Design the post that holds one side of a fan wall in a welded cabinet.

- It stands between a bottom and a top rail, 1800 apart, and joins both.
- Datum: the vertical edge where its inward face meets its rear face, at mid-height.
- Fan wall: its side fold lies on the inward face. M5 screws, 17 ahead of the datum, at heights ±170, ±414 and ±754.
- Heat shield: bears on the rear face. M5 screws, 21 outward, at heights 0 and ±584.
- Earth leads: M6 screws on the wall's line, at 454, −130 and −714 on the right-hand post; these may stay unused on the left.
- Room: a panel's fold comes within 31 outward of the datum at both ends.
- Load: 500 N downward, shared by the wall's screws.
- Quantity: 120 a year.

Two faces at right angles, each with threads, point to a plain steel angle. I take 30 × 30 × 5 in S235, sawn to 1800 and welded to the rails at both ends. The 30 leg stays 1 mm inside the panel's fold.

The load hardly matters: 500 N on 275 mm² is under 2 MPa. The threads set the thickness. Five millimetres gives M5 one full diameter of engagement and M6 five turns, so every hole is tapped straight into the leg, with no loose nuts behind it.

Six M5 holes for the wall and three M6 holes for earth leads share one line, 17 from the corner. Three M5 holes for the heat shield are in the other leg, 21 from the corner. The same drilled piece, turned end for end, serves both sides. Its threads are masked when the frame is powder coated.

CAD program (build123d, mm):

```python
"""Upright."""

from build123d import *

def both(v):
    return [-v, v]


def grid(us, vs):
    return [(u, v) for v in vs for u in us]


def row(count, pitch, middle=0):
    return [middle + (k - (count - 1) / 2) * pitch for k in range(count)]


WIDTH = 850
HEIGHT = 1900
BASE = 140
TUBE = 50
TUBE_R = 4
MID = BASE + HEIGHT / 2
POST_X = (WIDTH - TUBE) / 2
OPEN_W = WIDTH - 2 * TUBE
OPEN_H = HEIGHT - 2 * TUBE
TIER = 584
TIERS = row(3, TIER)
TIER_ZS = row(3, TIER, MID)
ANGLE = 30
ANGLE_T = 5
UPRIGHT_X, UPRIGHT_Y = OPEN_W / 2 + TUBE_R, -44  # the angle's corner
BULKHEAD_BOLT_Y = -61
BULKHEAD_BOLTS = [z + dz for z in TIER_ZS for dz in both(170)]
BOND_DROP = 130


def about(level, spots):
    """Places on an upright face, measured from a height."""
    return [(x, z - level) for x, z in spots]


CUT, MIDDLE = Mode.SUBTRACT, ((0, 0),)


def pull(sketch, plane, start, end, mode):
    """Extrudes a sketch between two levels over a plane, into the part that is being built."""
    extrude(plane.offset(min(start, end)) * sketch.sketch, abs(end - start), dir=plane.z_dir, mode=mode)


def disc(d, start, end, at=MIDDLE, mode=Mode.ADD, plane=Plane.XY):
    with BuildSketch() as sketch:
        with Locations(*at):
            Circle(d / 2)
    pull(sketch, plane, start, end, mode)


def outline(corners):
    """A polygon; a third number rounds that corner."""
    with BuildSketch() as sketch:
        Polygon(*[corner[:2] for corner in corners], align=None)
        for u, v, r in (corner for corner in corners if len(corner) == 3):
            fillet(sketch.vertices().sort_by_distance((u, v, 0))[0], r)
    return sketch


def prism(corners, start, end, mode=Mode.ADD, plane=Plane.XY):
    pull(outline(corners), plane, start, end, mode)


def holes(d, at=MIDDLE, start=-10, end=10, plane=Plane.XY):
    disc(d, start, end, at, CUT, plane)


with BuildPart() as upright:
    prism([(0, 0), (ANGLE, 0), (ANGLE, ANGLE_T), (ANGLE_T, ANGLE_T), (ANGLE_T, ANGLE), (0, ANGLE)], *both(OPEN_H / 2))
    holes(5, about(MID, grid([UPRIGHT_Y - BULKHEAD_BOLT_Y], BULKHEAD_BOLTS)), plane=Plane.YZ)
    holes(5, grid([POST_X - UPRIGHT_X], TIERS), plane=Plane.XZ)
    holes(6, [(UPRIGHT_Y - BULKHEAD_BOLT_Y, z + BOND_DROP) for z in TIERS], plane=Plane.YZ)  # for the earth leads, on the right-hand post, where z points down

result = upright.part
```
